Design the outer side plate of a robot's right thigh. It carries the knee drive and one end of the knee axle. Positions are (x forward, z up) from the hip axis; depths count outward from the leg's middle plane.

- Thigh frame: its web ends at depth 19. M5 threads at (−14, −70), (−42, −70), (−51, −104), (−48, −168), (−35, −216), (−8, −269); 5 mm dowels at (−28, −70), (−25, −253).
- Knee drive: front face at depth 29, axis (0, −130), 75 mm pilot, six M5 threads on 88 mm, evenly spaced, the first 15° up from straight ahead. Its crank turns inside depth 18.
- Knee axle: 15 mm, at (0, −370).
- Cover screws, M3: (28, −205), (12, −300), (−48, −86), (−29, −232). Cable saddles, M3: (−8, −214), (−8, −349).
- At full fold the axis of a 72 mm drum reaches (−59, −299).

Loads: 300 N m from the drive; 8.5 kN along the leg at the axle. 100 a year.

The plate has to hold the drive and the axle at a fixed distance, under a force that runs along it. It is 7075-T6 plate, milled from both sides to 10 mm, which fills the space from depth 19 to 29.

At the axle an 18 mm radius surrounds the 15 mm hole. The 8.5 kN gives 57 MPa in the hole and 8,500 / (21 × 10) = 40 MPa beside it. Round the drive the outline widens, so that the six sunk M5 holes keep metal outside them.

Behind the knee the edge is hollowed with a 60 mm radius. The folded drum clears it by about 3 mm.

The six frame screws are sunk 5.2 mm from outside. The two dowels fix the plate's position. Below the drive, a pocket 7 mm deep saves weight and leaves a 3 mm outer skin.

The model, in build123d:

```python
"""Thigh cheek right."""

import math
from dataclasses import dataclass, replace
from functools import cache
from build123d import *

HIP_Y, HIP_DROP = 114, 122  # hip centre from the middle; pitch axis under the roll axis
THIGH = 370
KNEE_DRIVE_Z = -130
ANKLE_DRIVE_X = -8
ANKLE_DRIVE_Z = (-92, -170)
WAIST_X, WAIST_Z = 32, 148  # waist centre from the hips
SHOULDER_X, SHOULDER_Y, SHOULDER_Z = 10, 188, 378  # from the waist centre
NECK_Z = 520
LEFT, RIGHT = 1, -1
SIDES = {LEFT: "left", RIGHT: "right"}
TORSO_ROWS = [
    (92, (120, 40), (48, 88), (20, 96), (-58, 96), (-90, 66)),
    (112, (128, 48), (52, 94), (20, 102), (-62, 102), (-98, 70)),
    (258, (137, 58), (72, 108), (25, 116), (-72, 116), (-106, 82)),
    (330, (140, 62), (80, 116), (30, 123), (-72, 123), (-108, 84)),
    (386, (112, 70), (72, 114), (30, 123), (-60, 123), (-98, 82)),
    (414, (72, 58), (60, 104), (28, 118), (-42, 118), (-82, 74)),
    (437, (38, 52), (33, 84), (14, 95), (-22, 95), (-56, 58)),
]
THIGH_ROWS = [
    (-345, (56, 20), (34, 37), (-20, 37), (-30, 24)),
    (-245, (63, 22), (38, 41), (-38, 41), (-52, 26)),
    (-115, (64, 24), (40, 46), (-60, 46), (-76, 30)),
    (-70, (50, 28), (40, 46), (-68, 46), (-84, 30)),
    (-30, (70, 32), (58, 46), (-68, 46), (-84, 30)),
    (66, (70, 32), (58, 46), (-68, 46), (-84, 30)),
]
THIGH_FRONT_SCREWS = {LEFT: [(28, -205), (12, -300)], RIGHT: [(24, -59), (12, -290)]}  # outer and inner face: x, z
THIGH_REAR_SCREWS = [(-48, -86), (-29, -232)]


@dataclass(frozen=True)
class Header:
    """A right-angle Molex header for power and CAN."""
    kind: str
    nets: tuple  # by pin
    window: tuple  # width and height that two plugs need
    latch: tuple  # width of the notch for a plug's latch, and how far it runs on behind the mouth
    peg_back: float  # from the mouth
    pegs: tuple


MINI_FIT = Header("Mini-Fit 2x4", ("+48V", "+48V", "+48V", "CANH", "GND", "GND", "GND", "CANL"), (43, 12.5), (9, 7), 6.6, (-6.3, 6.3))
MICRO_FIT = Header("Micro-Fit 2x4", ("+48V", "+48V", "", "CANH", "GND", "GND", "", "CANL"), (37, 9.5), (8, 5), 4.6, (-2.35, 2.35))
ARM_SPUR = replace(MICRO_FIT, nets=("+48V", "+48V", "+48V_ARM", "CANH", "GND", "GND", "", "CANL"))  # pin 3 is fused for the actuators' thin leads


@dataclass(frozen=True)
class Drive:
    """A planetary joint drive. Its front face is z = 0 and its body lies below; the sockets look along +x."""
    size: str  # names the pieces that one diameter shares
    kind: str  # names those that go with the motor's length
    diameter: float
    plate: float  # thickness of the link that it is bolted to
    pilot: float
    mount_circle: float
    mount_screw: int
    out_pilot: float
    out_circle: float
    out_screw: int
    dowel: int
    bearing: tuple  # sealed crossed roller ring: bore, outside, width
    shoulders: tuple  # largest diameter that may touch its inner ring, smallest that may touch its outer one
    rotor_bearing: tuple
    gear_d: float
    annulus: float  # pitch diameter of the ring gear
    gear_length: float
    carrier_pins: tuple  # diameter, and the circle that they share with the carrier's screws
    sun_bore: float
    stator_d: float
    air_gap_d: float
    rotor_bore: float
    stack: float
    end_turns: float
    board_d: float
    board_circle: float
    mouth_x: float
    header: Header
    ratio: int
    rated: int
    peak: int
    speed: int

    @property
    def face_z(self):
        return self.plate + 1

    @property
    def out_thread(self):
        return self.plate + 1.5

    @property
    def case_screw(self):
        return self.mount_screw - 1

    @property
    def bearing_z(self):
        return -self.case_screw - 1

    @property
    def gear_z(self):
        return self.bearing_z - self.bearing[2]

    @property
    def hub_z(self):
        """The carrier's hub fills the rear half of the bearing's bore, the output flange the front half."""
        return self.gear_z + math.ceil(self.bearing[2] / 2)

    @property
    def housing_z(self):
        return self.gear_z - GEAR_SPIGOT - GEAR_FLANGE

    @property
    def stator_z(self):
        """The end turns lie round the boss of the front rotor bearing."""
        return self.gear_z - self.gear_length + self.end_turns - 1

    @property
    def key_at(self):
        return polar(self.stator_d / 2 - STATOR_KEY, KEY_ANGLE)

    @property
    def shield_z(self):
        return self.stator_z - self.stack - 2 * self.end_turns - 1

    @property
    def shield_d(self):
        return self.diameter - 4 * SKIRT

    @property
    def coil_circle(self):
        return (self.stator_d + self.air_gap_d) / 2

    @property
    def board_z(self):
        return self.shield_z - SHIELD_T - POST_H

    @property
    def mouths(self):
        return [(self.mouth_x, side * (self.header.window[0] / 4 - 0.6)) for side in SIDES]

    @property
    def rear_z(self):
        return self.board_z - BOARD_T - self.header.window[1] - COVER_T


SHIELD_T = 7
POST_H = 4
BOARD_T = 1.6
COVER_T = 1.9
SKIRT = 1.5
LEAD_IN = 0.5
PRESS = 0.02
GEAR_SPIGOT = 2
GEAR_FLANGE = 3
STATOR_KEY = 2
KEY_ANGLE = 15
LONG = Drive("Large", "Long", diameter=100, plate=10, pilot=75, mount_circle=88, mount_screw=5, out_pilot=24, out_circle=58, out_screw=6, dowel=5,
             bearing=(50, 80, 13), shoulders=(57, 72), rotor_bearing=(15, 24, 5), gear_d=81, annulus=72, gear_length=26, carrier_pins=(6, 38), sun_bore=10,
             stator_d=93, air_gap_d=68, rotor_bore=30, stack=24, end_turns=3, board_d=92, board_circle=84, mouth_x=42.5, header=MINI_FIT, ratio=28, rated=90, peak=300, speed=860)
SMALL = Drive("Small", "Small", diameter=72, plate=8, pilot=50, mount_circle=62, mount_screw=4, out_pilot=12, out_circle=36, out_screw=4, dowel=4,
              bearing=(30, 55, 10), shoulders=(37, 47), rotor_bearing=(10, 19, 5), gear_d=56, annulus=50, gear_length=24, carrier_pins=(4, 21), sun_bore=6,
              stator_d=65, air_gap_d=48, rotor_bore=18, stack=9, end_turns=2, board_d=66, board_circle=58, mouth_x=29.5, header=ARM_SPUR, ratio=36, rated=22, peak=65, speed=690)


@dataclass(frozen=True)
class Actuator:
    """A bought strain wave actuator with encoder, driver and slip ring. Its output face is z = 0 and its body lies below."""
    kind: str
    diameter: float
    length: float
    out_d: float
    out_circle: float
    out_count: int
    rear_circle: float
    grams: int
    rated: int
    peak: int
    speed: int


ARM = Actuator("Arm", diameter=56, length=50, out_d=42, out_circle=32, out_count=6, rear_circle=46, grams=460, rated=12, peak=36, speed=360)
WRIST = Actuator("Wrist", diameter=42, length=38, out_d=34, out_circle=27, out_count=4, rear_circle=33, grams=200, rated=4, peak=9, speed=300)
NAPE_HOLE = (22, 425)
PELVIS_X, PELVIS_FLATS = (-146, -74), 110  # rear and front face; across the eight-sided sleeves
WAIST_DRIVE_Z, HIP_YAW_DRIVE_Z = 58, -44  # front faces
THIGH_Y, SHIN_Y = (19, 29), 18  # inner and outer face of the thigh's cheeks; half width of the shin
KNEE_AXLE = 15
WAIST_POST_X = (-70, 80)  # inner faces of the yoke
WAIST_PITCH_Y = -30  # front face of the pitch drive
FRAME_Z = (104, 422)
DECK_T = 8
THIGH_LOWER = [(-8, -130, 56), (-6, -238, 32), (-77, -312, -60), (0, -370, 18), (0, -130, 52)]  # circles that the cheeks' edge runs round
THIGH_SCREWS, THIGH_DOWELS = [(-14, -70), (-42, -70), (-51, -104), (-48, -168), (-35, -216), (-8, -269)], [(-28, -70), (-25, -253)]
THIGH_POCKETS = [[(-32, -92, 9), (-38, -150, 9), (-26, -192, 9), (32, -192, 9), (42, -130, 9), (40, -92, 9)], [(-20, -203, 8), (-10, -242, 8), (22, -255, 8), (18, -203, 8)]]
SHOULDER_DRIVE_Y = 104
ROLL_DRIVE_X = 30
YOKE_Z = (-62, -54)
FOREARM_ROLL_Z = -72
X, Y, Z, ORIGIN = Vector(1, 0, 0), Vector(0, 1, 0), Vector(0, 0, 1), Location()
WAYS = {"x": X, "y": Y, "z": Z}
SKETCH_PLANES = {"x": Plane.YZ, "y": Plane.XZ, "z": Plane.XY}
CENTRE = [(0, 0)]
CLEARANCE = {2: 2.4, 2.5: 2.9, 3: 3.4, 4: 4.5, 5: 5.5, 6: 6.6, 8: 9}
COUNTERBORE = {3: 6.5, 4: 8, 5: 9.5, 6: 11, 8: 14}
FAR = 600


def frame(origin, z_dir, x_dir, side=LEFT):
    """A place by its origin and two axes; on the right side, these mirrored in y."""
    origin, z_dir, x_dir = (Vector(Vector(v).X, side * Vector(v).Y, Vector(v).Z) for v in (origin, z_dir, x_dir))
    return Plane(origin=origin, x_dir=x_dir, z_dir=z_dir).location


def way(place, direction=Z):
    return (place * Pos(direction)).position - place.position


def polar(radius, degrees):
    return radius * math.cos(math.radians(degrees)), radius * math.sin(math.radians(degrees))


def bolt_circle(diameter, count=6, start=30):
    return [polar(diameter / 2, start + 360 * k / count) for k in range(count)]


def outline(corners):
    """A polygon through (u, v) or (u, v, corner radius)."""
    points, stations = [Vector(*c[:2]) for c in corners], []
    for k, (corner, p) in enumerate(zip(corners, points)):
        radius = corner[2] if len(corner) > 2 else 0
        back, on = (points[k - 1] - p).normalized(), (points[(k + 1) % len(points)] - p).normalized()
        half = math.radians(back.get_angle(on)) / 2
        reach = radius / math.tan(half)
        stations.append([p + back * reach, p + (back + on).normalized() * (radius / math.sin(half) - radius), p + on * reach] if radius else [p])
    edges = []
    for here, after in zip(stations, stations[1:] + stations[:1]):
        if len(here) == 3:
            edges.append(Edge.make_three_point_arc(*here))
        if (after[0] - here[-1]).length > 1e-6:
            edges.append(Edge.make_line(here[-1], after[0]))
    return Face(Wire(edges))


def belt(circles):
    """The outline drawn anticlockwise round circles (u, v, radius); a negative radius is a hollow, none a corner."""
    tangents = []
    for (u0, v0, r0), (u1, v1, r1) in zip(circles, circles[1:] + circles[:1]):
        normal = math.degrees(math.atan2(v1 - v0, u1 - u0) - math.acos((r0 - r1) / math.hypot(u1 - u0, v1 - v0)))
        tangents.append((Vector(u0, v0) + polar(r0, normal), Vector(u1, v1) + polar(r1, normal), normal))
    edges = []
    for k, (u, v, r) in enumerate(circles):
        (_, arrive, first), (leave, end, last) = tangents[k - 1], tangents[k]
        sweep = (last - first) % 360 if r > 0 else -((first - last) % 360)
        if (arrive - leave).length > 1e-6:
            edges.append(Edge.make_three_point_arc(arrive, Vector(u, v) + polar(r, first + sweep / 2), leave))
        edges.append(Edge.make_line(leave, end))
    return Face(Wire(edges))


def discs(diameter, spots=CENTRE):
    with BuildSketch(mode=Mode.PRIVATE) as sketch:
        with Locations(*spots):
            Circle(diameter / 2)
    return sketch.sketch


def pad(sketch, axis, start, end, at=ORIGIN, mode=Mode.ADD):
    """Extrudes a sketch along an axis. Its (u, v) are (y, z), (x, z) or (x, y)."""
    placed = at * Pos(WAYS[axis] * min(start, end)) * SKETCH_PLANES[axis].location * sketch
    return extrude(placed, amount=abs(end - start), dir=way(at, WAYS[axis]), mode=mode)


def cut(sketch, axis, start=-FAR, end=FAR, at=ORIGIN):
    pad(sketch, axis, start, end, at, Mode.SUBTRACT)


def holes(diameter, spots, axis, start=-FAR, end=FAR, at=ORIGIN):
    cut(discs(diameter, spots), axis, start, end, at)


def sunk(size, spots, axis, mouth, seat, end, at=ORIGIN):
    """Counterbored holes for cap screws."""
    holes(COUNTERBORE[size], spots, axis, mouth, seat, at)
    holes(CLEARANCE[size], spots, axis, seat, end, at)


def chamfered(corners):
    """The plain corners of a section of (diameter, z) or (diameter, z, chamfer)."""
    points, section = [Vector(c[0] / 2, c[1]) for c in corners], []
    for k, (corner, p) in enumerate(zip(corners, points)):
        neighbours = points[k - 1], points[(k + 1) % len(points)]
        section += [p + (q - p).normalized() * corner[2] for q in neighbours] if len(corner) > 2 else [p]
    return [(2 * p.X, p.Y) for p in section]


def turned(corners, at=ORIGIN, mode=Mode.ADD):
    revolve(at * Plane.XZ.location * outline([(d / 2, z) for d, z in chamfered(corners)]), Axis(at.position, way(at)), mode=mode)


def drive_seat(d, at):
    """In a link: the pilot bore and sunk screws for a drive's housing."""
    holes(d.pilot, CENTRE, "z", 0, d.plate, at)
    turned([(0, 0), (d.pilot + 2 * LEAD_IN, 0), (d.pilot, LEAD_IN), (0, LEAD_IN)], at, Mode.SUBTRACT)
    sunk(d.mount_screw, bolt_circle(d.mount_circle), "z", d.plate, d.plate - d.mount_screw - 0.2, 0, at)


SEATS = {
    "waist yaw": ((WAIST_X, 0, WAIST_DRIVE_Z), Z, X),
    "waist roll": ((WAIST_POST_X[0] - SMALL.plate, 0, 0), X, Z),
    "waist pitch": ((0, WAIST_PITCH_Y, 0), -Y, -X),
    "hip roll": ((PELVIS_X[1] - LONG.plate, HIP_Y, 0), X, Z),
    "hip yaw": ((0, 0, HIP_YAW_DRIVE_Z), -Z, Y),
    "hip pitch": ((0, LONG.face_z - THIGH_Y[0], -HIP_DROP), -Y, -X),
    "knee": ((0, THIGH_Y[1], KNEE_DRIVE_Z), -Y, -X - Z),
    "upper ankle": ((ANKLE_DRIVE_X, SMALL.plate - SHIN_Y, ANKLE_DRIVE_Z[0]), -Y, X),
    "lower ankle": ((ANKLE_DRIVE_X, SHIN_Y - SMALL.plate, ANKLE_DRIVE_Z[1]), Y, X),
    "shoulder pitch": ((SHOULDER_X, SHOULDER_DRIVE_Y, SHOULDER_Z), Y, -X),
    "shoulder roll": ((ROLL_DRIVE_X, 0, 0), X, Vector(0, *polar(1, 150))),
    "arm yaw": ((0, 0, YOKE_Z[0]), Z, Y),
    "elbow": ((0, -ARM.length / 2, 0), -Y, way(Rot(0, 30, 0), -Z)),
    "forearm roll": ((0, 0, FOREARM_ROLL_Z), Z, Y),
    "wrist pitch": ((0, -WRIST.length / 2, 0), -Y, -X),
    "wrist yaw": ((-WRIST.length / 2, 0, 0), -X, -Z),
    "neck yaw": ((0, 0, FRAME_Z[1] + DECK_T - NECK_Z), -Z, X),
    "neck pitch": ((0, -WRIST.length / 2, 0), -Y, Z),
}
OUTPUTS = {
    "waist yaw": ((0, 0, WAIST_DRIVE_Z - WAIST_Z), Z, X),
    "waist roll": SEATS["waist roll"],
    "waist pitch": SEATS["waist pitch"],
    "hip roll": ((PELVIS_X[1] - LONG.plate, 0, 0), X, Z),
    "hip yaw": ((0, 0, HIP_YAW_DRIVE_Z), -Z, Y),
    "hip pitch": ((0, LONG.face_z - THIGH_Y[0], 0), -Y, Z),
    "shoulder pitch": ((0, SHOULDER_DRIVE_Y - SHOULDER_Y, 0), Y, X),
    "shoulder roll": ((ROLL_DRIVE_X, 0, 0), X, Z),
}
SEAT, OUTPUT = ({name: frame(*row) for name, row in table.items()} for table in (SEATS, OUTPUTS))
NAPE = [(x, z) for z, *_, (x, _) in TORSO_ROWS[-2:]]
SADDLES = {
    "nose": ("Waist base", (71, 22, -67), Y, X - Z * 0.4),
    "yoke": ("Waist base", (-61, 22, -67), Y, -X - Z * 0.4),
    "sleeve top": ("Pelvis", (-120, HIP_Y - 12, PELVIS_FLATS / 2), Z, -X),
    "sleeve side": ("Pelvis", Vector(-112, HIP_Y, 0) + (0, *polar(PELVIS_FLATS / 2, 45)), Y + Z, X),
    "hip": ("Hip roll bracket", (-62, 44, -22), Y, -Z),
    "thigh high": ("Thigh cheek", (-8, THIGH_Y[1], -214), Y, -Z),
    "thigh low": ("Thigh cheek", (-8, THIGH_Y[1], -349), Y, -Z),
    "thigh cover": ("Thigh cover rear", (-55, THIGH_ROWS[-1][2][1], -62), Y, -Z - X * 0.3),
    "nape": ("Back shell", ((NAPE[0][0] + NAPE[1][0]) / 2, NAPE_HOLE[0] + 30, (NAPE[0][1] + NAPE[1][1]) / 2), (NAPE[0][1] - NAPE[1][1], 0, NAPE[1][0] - NAPE[0][0]), Y),
}


def saddle_places(piece):
    return [frame(*row, side) for name, (on, *row) in SADDLES.items() if on == piece for side in ([LEFT] if name.startswith(("nose", "thigh")) else SIDES)]


@cache
def make_thigh_cheek_left():
    inner, outer = THIGH_Y
    with BuildPart() as part:
        pad(belt([(10, -70, 10), (-44, -70, 10), *THIGH_LOWER]), "y", inner, outer)
        cut(outline(THIGH_POCKETS[1]), "y", inner, outer - 3)
        drive_seat(LONG, SEAT["knee"])
        holes(KNEE_AXLE, [(0, -THIGH)], "y")
        sunk(5, THIGH_SCREWS, "y", outer, outer - 5.2, inner)
        holes(LONG.dowel + PRESS, THIGH_DOWELS, "y")
        holes(3, THIGH_FRONT_SCREWS[LEFT] + THIGH_REAR_SCREWS + [(place.position.X, place.position.Z) for place in saddle_places("Thigh cheek")], "y")
    return part.part


left = make_thigh_cheek_left()

with BuildPart() as part:
    mirror(left, about=Plane.XZ)

result = part.part
```
